A tug pulls its cart by this sliding pin, which rises 45 mm to enter a 35 mm pocket; lowered, its tip stands 6 mm above the deck. Below the deck's surface, a 35 mm plain bush guides it from 1 to 51 mm, an aluminium block with a 30 mm bore and an M6 set screw moves it from 99 to 114 mm, and a spring 19 mm across stands on a base at 120 mm, is 96 mm long when the pin is down and pushes up with 58 N. Raised, the pin takes 740 N sideways, 3 mm below its tip; it works in dry dust, must come out with a puller, and 400 are made a year.

The pocket fixes the diameter, and the pin slides at every coupling, so wear governs. C45 is turned, induction hardened where it slides and pulls, and ground to 34.96 mm for the bush.

A 21 mm bore, 95 mm deep, houses the spring inside the pin and saves height. Raised, the load acts 49 mm above the bush: 740 × 49 / 3,650 mm³ = 10 MPa in the bored section, so the bore costs nothing that matters.

The lower 20 mm are turned down to 30 mm. The block sits against that shoulder, a circlip below holds it, and a 6.2 mm groove takes its set screw. The thinnest wall, under this groove, is 3 mm and lies below the bush, outside the path of the towing load. The tip is chamfered to find the pocket, and an M6 thread in it takes the puller.

The part in OpenSCAD (millimetres):

```openscad
// Tow pin, drawn lowered. z is the height above the floor; the deck's surface is at z = 281.

$fn = 96;
eps = 0.01;

SHEET_T = 3;
FRAME_T = 8;
DECK_Z = 281;
FRAME_Z = DECK_Z - SHEET_T - FRAME_T; // underside of the deck frame
PIN_D = 35;
PIN_TOP = DECK_Z + 6;
STROKE = 45;
FLANGE_T = 12;
FLANGE_L = 52;
PIN_NECK = 30;
PIN_BORE = 21;
PIN_BORE_L = 95;
CARRIER_T = 15;
BUFFER_T = 3;
CARRIER_TOP = FRAME_Z + FLANGE_T - FLANGE_L - STROKE - BUFFER_T;
CARRIER_Z = CARRIER_TOP - CARRIER_T;
PIN_Z = CARRIER_Z - 5;
M6_PITCH = 1;
M6_CORE = 5; // tap drill

module drilled(d, depth) {
    translate([0, 0, -depth])
        cylinder(d = d, h = depth + eps);
}

// A drilled hole that ends in the drill's point.
module blind(d, depth) {
    rotate_extrude()
        polygon([
            [0, -depth - d / 2 / tan(59)],
            [d / 2, -depth],
            [d / 2, eps],
            [0, eps]
        ]);
}

// A blind thread, drilled three pitches deeper.
module tapped(m, core, pitch, depth) {
    drilled(m, depth);
    blind(core, depth + 3 * pitch);
}

// The section of a turned piece, from [diameter, z].
module half_section(points) {
    polygon([for (p = points) [p[0] / 2, p[1]]]);
}

module solid_round(outside) {
    half_section(concat(
        [[0, outside[0][1]]],
        outside,
        [[0, outside[len(outside) - 1][1]]]
    ));
}

module groove(floor_d, d, z0, z1) {
    half_section([[floor_d, z0], [d, z0], [d, z1], [floor_d, z1]]);
}

PIN_FIT = PIN_D - 0.04;
PIN_GROOVE = [PIN_NECK - 3, 6.2];
PIN = [
    [PIN_NECK - 2.04, PIN_Z],
    [PIN_NECK - 0.04, PIN_Z + 1],
    [PIN_NECK - 0.04, CARRIER_TOP],
    [PIN_FIT - 1, CARRIER_TOP],
    [PIN_FIT, CARRIER_TOP + 0.5],
    [PIN_FIT, PIN_TOP - 1.5],
    [PIN_FIT - 3, PIN_TOP]
];
PIN_GROOVE_Z = CARRIER_Z + (CARRIER_T - PIN_GROOVE[1]) / 2;
PIN_CLIP_GROOVE = [28.6, 1.6]; // DIN 471; the circlip under the block takes the spring's push and the blow at the top
PIN_THREAD = 10; // takes a puller

module pin() {
    difference() {
        rotate_extrude()
            difference() {
                solid_round(PIN);
                groove(PIN_GROOVE[0], PIN_NECK, PIN_GROOVE_Z, PIN_GROOVE_Z + PIN_GROOVE[1]);
                groove(PIN_CLIP_GROOVE[0], PIN_NECK, CARRIER_Z - PIN_CLIP_GROOVE[1], CARRIER_Z);
            }
        translate([0, 0, PIN_Z]) // the spring's room
            rotate([180, 0, 0])
                drilled(PIN_BORE, PIN_BORE_L);
        translate([0, 0, PIN_TOP])
            tapped(6, M6_CORE, M6_PITCH, PIN_THREAD);
    }
}

pin();
```
